- This flat piece lies between a headphone's junction plate and its band strips, behind a sliding rod. It keeps the rod off the plate and makes room for a friction spring.
- Datum: middle of the plate's lower edge, x sideways, y up.
- Plate behind it: 29 mm wide at y = 0, 35 at y = 24, 13 at y = 38.
- Rod: 3.5 mm, along x = 0. Its underside runs 2.3 mm above the plate and needs about 0.3 mm of play.
- Leaf spring: 18.4 x 5 mm, on the plate at (0, 6), bowed up to the rod.
- Rod guide: lies on the outer face. Its two tabs, 1.5 x 6.4 mm, pass through at x = ±10.5, y = 6, with a 1.2 mm inside bend.
- Rivets: 1.6 mm, at (±11, 15) and (±12.25, 22.9), each loaded with about 25 N.
- Mass: under 5 g. Oil and skin moisture.
- Quantity: 480 a year.

Thickness follows from the rod: 2.3 mm to its underside less 0.3 mm of play leaves 2 mm. Phenolic laminate suits this. It doesn't rust, oil doesn't harm it, and the piece weighs under 3 g, where steel would come to almost 15 g.

It is laser cut from sheet, so every feature goes straight through. The outline follows the plate, with the side corners rounded to 6 mm and the others to 1.5 mm.

One window serves both spring and guide. Its middle is 5.6 mm high, which leaves the 5 mm spring 0.3 mm on each side. Its ends widen to 6.9 mm for the tabs. They are 3.9 mm across, which leaves 1.2 mm on the inner side of each tab, so the guide's bend doesn't ride on the edge and lift it.

The rivet holes are 1.8 mm. Over 4 mm of laminate remains between the window and the lower pair.

CAD program (OpenSCAD, mm):

```openscad
// Slider housing.

$fn = 96;

PLATE_FOOT = 29;
PLATE_W = 35;
PLATE_HEAD = 13;
PLATE_SHOULDER = 24;
PLATE_H = 38;
PLATE_R = 1.5;
HOUSING_T = 2;
RIVET_HOLE = 1.8;
RIVET_PITCH = 8;
RIVET_X = 11;
RIVET_Y = 15;  // the lower rivet of each pair
SADDLE_T = 1.5;
SADDLE_Y = 6;
SADDLE_BEND_R = 1.2;
TAB_X = 10.5;
TAB_W = 6.4;
TAB_PLAY = 0.25;
LEAF_W = 5;
LEAF_PLAY = 0.3;
SPLAY = 9;
RIVETS = [
    for (way = [-1, 1], y = [0, RIVET_PITCH])
        [way * (RIVET_X + y * sin(SPLAY)), RIVET_Y + y * cos(SPLAY)]
];
eps = 0.01;

function unit(v) = v / norm(v);

// arc of radius r that rounds corner p between a and b, counterclockwise
function corner_arc(a, p, b, r) =
    let (
        u = unit(a - p),
        v = unit(b - p),
        centre = p + r * (u + v) / abs(cross(u, v)),
        start = atan2(-u.y, -u.x) - 90,
        turn = acos(-u * v),
        steps = ceil($fn * turn / 360)
    )
    [for (i = [0:steps])
        let (angle = start + turn * i / steps)
        centre + r * [cos(angle), sin(angle)]];

module plate_outline() {
    half = [[PLATE_FOOT / 2, 0], [PLATE_W / 2, PLATE_SHOULDER], [PLATE_HEAD / 2, PLATE_H]];
    corners = concat(half, [for (i = [2:-1:0]) [-half[i].x, half[i].y]]);
    n = len(corners);
    polygon([
        for (i = [0:n - 1])
            let (r = corners[i].y == PLATE_SHOULDER ? 4 * PLATE_R : PLATE_R)
            each corner_arc(corners[(i + n - 1) % n], corners[i], corners[(i + 1) % n], r)
    ]);
}

module junction_plate(slot) {
    difference() {
        linear_extrude(HOUSING_T)
            plate_outline();

        // rivet holes
        for (p = RIVETS)
            translate([p.x, p.y, -eps])
                cylinder(d = RIVET_HOLE, h = HOUSING_T + 2 * eps);

        // tab slots
        for (x = [-TAB_X, TAB_X])
            translate([x, SADDLE_Y, HOUSING_T / 2])
                cube([slot, TAB_W + 2 * TAB_PLAY, HOUSING_T + 2 * eps], center = true);
    }
}

// window for the leaf spring
module window() {
    translate([0, SADDLE_Y, HOUSING_T / 2])
        cube([2 * TAB_X, LEAF_W + 2 * LEAF_PLAY, HOUSING_T + 2 * eps], center = true);
}

module housing() {
    difference() {
        junction_plate(SADDLE_T + 2 * SADDLE_BEND_R);
        window();
    }
}

housing();
```
